Four equal rings, end to end, form the iron core under a servo rotor's magnets. That is 12,000 a year.

They press onto a shaft seat of 32.05 and together fill 119 mm. Each carries six arc magnets, 50° wide and 29 long, with an inner radius of 27.3 and a thickness of 2.95, spaced evenly and glued. From each ring to the next the magnets must turn on by 5°, and the four rings are joined at that angle before they go on the shaft. The magnets' flux through the core is steady. Peak torque is 15 N m over all four. At 6,000 rpm a 16 g magnet pulls outward with about 180 N, most of which a glass wrap takes. The magnets have to find their places without a jig.

With steady flux the core needs no thin sheets, so a solid ring will do. Its section is constant along the axis and 12,000 are wanted: that suits pressing and sintering, which gives nibs and holes without machining.

A ring is 29.75 long and 54.6 across, the magnets' inner diameter. Six nibs, 4.5 wide and 1 high, stand in the 4.76 gaps between magnets and space them.

Four through holes of 3 mm lie on a 43 circle: one pair at 0° and 180°, the other turned back by 65°: a pole more than the 5°, so that the holes do not run into each other. Spring pins through one ring's first pair and the next ring's second pair set the angle, so all four rings are the same piece.

The bore is 32, for 0.05 of press. Its chamfered mouths end in a 0.2 land, which spares the press tool a knife edge.

The part in CadQuery (millimetres):

```python
"""Core ring."""

import math
import cadquery as cq

LEAD_IN = 0.5
SPRING_PIN_D = 3
SHEET = 0.35
SHEETS = 340
STACK_L = round(SHEET * SHEETS)
SLOTS = 18
CORE_D = 54.6
CORE_BORE = 32
POLES = 6
MAGNET_ROWS = 4
ROW_L = STACK_L / MAGNET_ROWS  # one solid core ring a row: the flux under the magnets is steady
SKEW = 360 / SLOTS / MAGNET_ROWS  # each row is turned on by this, which cancels the cogging
CORE_TURN = 360 / POLES + SKEW  # from one core ring to the next, set by two spring pins
NIB_W, NIB_H, NIB_R, CORE_PIN_CIRCLE, CORE_LAND = 4.5, 1, 0.8, 43, 0.2


def polar(radius, angle):
    return radius * math.cos(math.radians(angle)), radius * math.sin(math.radians(angle))


def circle_of(diameter, count, start=0):
    return [polar(diameter / 2, start + 360 * i / count) for i in range(count)]


CORE_PINS = circle_of(CORE_PIN_CIRCLE, 2)
CORE_HOLES = CORE_PINS + circle_of(CORE_PIN_CIRCLE, 2, -CORE_TURN)  # toward the ring behind, and toward the one in front

# nibs that space the magnets
nibs = (
    cq.Workplane("XY")
    .polarArray(CORE_D / 2, 180 / POLES, 360, POLES)
    .rect(2 * NIB_H, NIB_W)
    .extrude(ROW_L)
    .edges("|Z")
    .fillet(NIB_R)
)

land = CORE_BORE + 2 * CORE_LAND
mouth = [(0, 0), (land + 2 * LEAD_IN, 0), (land, LEAD_IN), (CORE_BORE, LEAD_IN)]
profile = mouth + [(d, ROW_L - z) for d, z in reversed(mouth)]
bore = (
    cq.Workplane("XZ")
    .polyline([(d / 2, z) for d, z in profile])
    .close()
    .revolve(360, (0, 0), (0, 1))
)

core = (
    cq.Workplane("XY")
    .circle(CORE_D / 2)
    .extrude(ROW_L)
    .union(nibs)
    .cut(bore)
    .pushPoints(CORE_HOLES)
    .circle(SPRING_PIN_D / 2)
    .cutBlind(ROW_L)
)

result = core
```
